- Seals the joint between a cast elbow and its snap-on plastic cap against dust and damp wiping.
- Both shells follow a 108 mm tube bent at 63 mm radius. The elbow's edge is 4 mm thick, the cap's 2.5 mm.
- The joint runs as one closed loop along an arc of about 104 mm radius. The gap between the edges is 1.1 mm.
- The cap's hooks stand inside the loop, their shanks 50.5 mm from the elbow's middle plane. Their barbs stand out 1.1 mm further and pass the seal as the cap goes on.
- The hooks hold at least 130 N, and the seal must use only a small part of that.
- The cap comes off for service, and the seal must stay behind on the elbow. A screwdriver lifts the cap at a notch in the middle of each flank, about 11 mm long and 1 mm deep, which cuts the elbow's edge back to 52.8 mm from the middle plane.
- 5 to 40 °C, indoors. 600 a year.

The gap varies with a casting and a moulding, and only light hooks close it. That calls for soft foam: closed-cell EPDM, which does not soak up water. I cut it flat from sheet, because a strip this thin bends to the curved edge by itself and needs no mould.

Sheet 1.5 mm thick in a 1.1 mm gap is squeezed by about a quarter, enough to follow small errors. At up to 35 kPa, a strip 2 mm wide pushes back with 0.035 × 200 = 7 N for each 100 mm of length. The whole loop is about 415 mm long and pushes with 29 N, less than a quarter of the 130 N that the hooks hold.

The 2 mm width lies between tube radii of 51.7 and 53.7 mm. Beside the hooks the inner edge comes right up to their shanks, and the barbs brush past the soft foam. The outer edge stays 0.3 mm inside the skin, away from cloths. It is glued to the elbow. At the two screwdriver notches the outer 0.8 mm hangs free and only the inner 1.2 mm is glued, so the blade can nick the foam there: look at it each time the cap comes off.

The model, in build123d:

```python
"""Small cap gasket, drawn curved as it lies on the elbow, but not yet squeezed.

The cap's coordinates: the origin is the centre of the bend, z points out through the middle of the cap, and y = 0 is the elbow's middle plane.
"""

import math
from collections import namedtuple
from types import SimpleNamespace
from build123d import *

Ring = namedtuple("Ring", "circle count start")  # a bolt circle: diameter, holes, angle of the first
RING_W = 4  # joint rings
LEAD = 0.5  # lead-in chamfer
TUBE_WALL = 3
GASKET_T, GASKET_GAP, GASKET_INSET, GASKET_W = 1.5, 1.1, 0.3, 2  # closed-cell EPDM of 15 to 35 kPa, squeezed by a quarter
PILOT_SEAT = 2
GEAR_PILOT, COLLAR_WALL = 4, 1.5  # length of the collar and the two spigots that centre the gear; wall of the collar
CORD_W = 1.5
BOSS_SEAT = 2
CROWN_T = 4.5
SEAL_W = 4
SEAL_WEB = 1
BEARING_W = 7
TUBE_BEARING_W = 4
SPRING_H = 1.5
SPRING_LIP = 1
WAVE_M = 2.5
WAVE_SEAT = 2.5
WAVE_WEB = 3
HOLDER_FLOOR = 3
ROTOR_OVER = 2
SHOULDER_W = 1
PLATE_T = 6
LEVER_W = 4
DOG_L = 2.5
TAIL_L = 9
TRACK_T = 1.5
HUB_GAP = 0.5
HUB_T = 4.5
READ_HEAD, READ_GAP = (4, 9, 3), 0.5  # size, air gap
WINDOW_W = 12
BOARD_T = 1.6
CLIP_REACH = 10


def cartridge_sizes(**given):
    """Adds the heights of a cartridge to its sizes: z = 0 is the seat of its flange, and the output looks up."""
    s = SimpleNamespace(**given)
    s.face_bolts, s.tube_bolts, s.face_pin = Ring(s.circle, 8, 22.5), Ring(s.circle, 8, 10), Ring(s.circle, 1, 0)
    s.output_pin = Ring(s.output_bolts.circle, 1, 90)
    s.leg = s.bend - RING_W / 2
    s.spline_top = s.deck + s.spline_w
    s.cup_top = s.deck + s.cup_l
    s.race_z = s.cup_top - BOSS_SEAT
    s.race_top = s.race_z + s.race_w
    s.output = s.race_top + s.rise
    s.crown = s.output + CROWN_T
    s.collar, s.collar_top, s.rebate = s.spline_d + 2 * COLLAR_WALL, s.deck + GEAR_PILOT, s.pilot + 2 * CORD_W
    s.holder_z = s.deck + WAVE_SEAT + WAVE_WEB
    s.tube_seal_z = s.holder_z + HOLDER_FLOOR + WAVE_M + LEAD
    s.tube_sleeve_z = s.tube_seal_z + LEAD
    s.seal_top = s.deck - PILOT_SEAT
    s.front_top = s.seal_top - SEAL_W - SEAL_WEB
    s.wall_z = s.front_top - BEARING_W + 1
    s.stack_top = s.wall_z - 1 - s.winding
    s.stack_z = s.stack_top - s.stack
    s.rear_top = s.stack_z - ROTOR_OVER - SHOULDER_W
    s.plate_z = s.rear_top - BEARING_W - SPRING_H - SPRING_LIP
    s.plate_top = s.plate_z + PLATE_T
    s.neck_end = s.rear_top - BEARING_W - LEAD - DOG_L
    s.tail_end = s.neck_end - TAIL_L
    s.tube_bearing_z = s.tail_end - LEAD - TUBE_BEARING_W
    s.brake_z = s.plate_z - s.brake_l
    s.track_top = s.brake_z - HUB_GAP - HUB_T
    s.track_z = s.track_top - TRACK_T
    s.board_z = s.track_z - READ_GAP - READ_HEAD[2]
    s.tube_end = s.board_z - 2 * BOARD_T
    s.plate_d = s.brake_d + 16
    s.barrel, s.jacket = s.plate_d + 2 * TUBE_WALL, s.stator + 7
    s.brake_bolts, s.carrier_bolts = Ring(s.brake_d - 5, 3, 0), Ring(s.plate_d - 5.5, 3, 0)
    s.neck, s.flats, s.tail = s.shaft - 1, s.shaft - 4, s.shaft - 5
    s.hub, s.hub_seat, s.hexagon, s.corners = s.tube_bearing + 4, s.tube_bearing + 3, s.tube_bearing + 4.5, s.brake_bore - 1
    s.lever_swing = round(math.degrees(math.asin(WINDOW_W / s.plate_d) - math.asin(LEVER_W / s.plate_d)), 2)
    s.lead_r = (s.stator / 2 - s.stator_rim + s.stator_bore / 2 + 1.3) / 2
    s.clip_holes = [(way * s.clip_r, way * CLIP_REACH) for way in (1, -1)]
    return s


SMALL = cartridge_sizes(
    name="Small", d=108, bend=63, scoop=103, waist=68,
    spigot=96, circle=85, throat=77, deck=14,
    gear=17, teeth_d=43.2, spline_d=60, spline_w=6.5, pilot=46, cup_l=27, boss=28, boss_t=3.5,
    gear_bolts=Ring(54, 8, 0), gear_m=3, gear_sink=3.2, cup_bolts=Ring(23, 8, 0), cup_m=3, cup_pins=Ring(21.5, 4, 22.5), cup_pin=(3, 8), wave_bolts=Ring(20.5, 4, 45),
    race_d=62, race_inner=42.5, race_w=11, rise=3.5, output_bolts=Ring(30, 8, 22.5), bell=65, clip_r=26,
    stator=60, stator_bore=43, stator_rim=1.8, stack=10, winding=4.5, rotor_bore=33, torque=0.5, amps=5.5, peak_torque=1.4, lead_awg=20,
    shaft=25, bearing=37, sleeve=28, seal=35, spring_bore=31, spring_t=0.4, tube=15, bore=12, tube_bearing=21,
    dish=28, tube_sleeve=17, tube_seal=28,
    brake_d=54, brake_l=13, brake_bore=29)


def bend(s, radius):
    """The round bend of an elbow, in the cap's coordinates."""
    with BuildPart(mode=Mode.PRIVATE) as torus:
        with BuildSketch(Plane.YZ.rotated((0, -45, 0))):
            with Locations(Location((0, s.bend), -90)):
                Circle(radius)
        revolve(axis=Axis.Y, revolution_arc=90)
    return torus.part


def scoop(s, more=0):
    """The cylinder on which cap and elbow part, in the cap's coordinates."""
    with BuildPart(mode=Mode.PRIVATE) as drum:
        with BuildSketch(Plane.XZ):
            with Locations(Location((0, s.waist + s.scoop), 90)):
                Circle(s.scoop + more)
        extrude(amount=s.d, both=True)
    return drum.part


s = SMALL

outer = s.d / 2 - GASKET_INSET
skin, room = bend(s, outer), bend(s, outer - GASKET_W)
under, over = scoop(s, GASKET_GAP), scoop(s, GASKET_GAP - GASKET_T)
with BuildPart() as gasket:
    add(skin)
    add(room, mode=Mode.SUBTRACT)
    add(under, mode=Mode.INTERSECT)
    add(over, mode=Mode.SUBTRACT)

result = gasket.part
```
